Required: the shaft of a small fan motor that runs at 16,000 rpm for five years. Positions are from the outer face of the outlet bearing, positive toward the rotor.

Two ball bearings, 3 mm bore and 4 mm wide, lie at 0 to 4 mm and 19.2 to 23.2 mm. A spring between the rotor and the second bearing loads both inner rings with 3.4 N, and must be able to move them along the shaft. Air thrust adds 1.5 N toward the rotor.

A brass bush in the rotor, bore 2.97 mm, grips the shaft from 26.4 to 32.2 mm; the shaft must not stand out of it. An E-clip to DIN 6799, size 1.9 and 0.5 mm thick, rests against the first bearing's outer face and takes the thrust. Beyond the clip there is free room to −2.4 mm.

Quantity: 500,000 a year.

The spring can load both bearings only if their inner rings slide, so the shaft is 2.99 mm: 0.01 mm under their bore, yet 0.02 mm over the bush's, which holds it firmly. One ground diameter does both jobs, and the shaft can be ground centreless from end to end.

Stainless 420 hardens, so sliding rings do not wear it, and it needs no plating that would upset the fit.

It is 33.8 mm long, from −1.6 mm to the end of the bush at 32.2 mm. The clip's groove is 1.9 mm across and 0.55 mm wide, with its inner edge level with the bearing's face. It is cut while the steel is soft. Past the groove 1.05 mm of shaft remains to carry the clip's load, 3.4 + 1.5 = 4.9 N.

Both ends have 0.3 mm chamfers, which lead the shaft into bush and bearings.

CAD program (CadQuery, mm):

```python
"""Shaft. Z runs toward the rotor from the shaft's outlet end, which lies at -1.6 mm in the brief.

SHAFT_Z and TUBE_Z are the heights of that end and of the outlet bearing's outer face above the fan's outlet face.
"""

import cadquery as cq

SHAFT_D, SHAFT_Z, SHAFT_L, SHAFT_CHAMFER = 2.99, 1.2, 33.8, 0.3  # slides in the inner rings, so that the spring loads both bearings
GROOVE_D = 1.9
GROOVE_W = 0.55
TUBE_Z = 2.8


def ring(outside, bore, height):
    return cq.Workplane("XY").circle(outside / 2).circle(bore / 2).extrude(height)


shaft = (
    cq.Workplane("XY")
    .circle(SHAFT_D / 2)
    .extrude(SHAFT_L)
    .edges("%CIRCLE")
    .chamfer(SHAFT_CHAMFER)
    .cut(ring(SHAFT_D + 1, GROOVE_D, GROOVE_W).translate((0, 0, TUBE_Z - SHAFT_Z - GROOVE_W)))
)

result = shaft
```
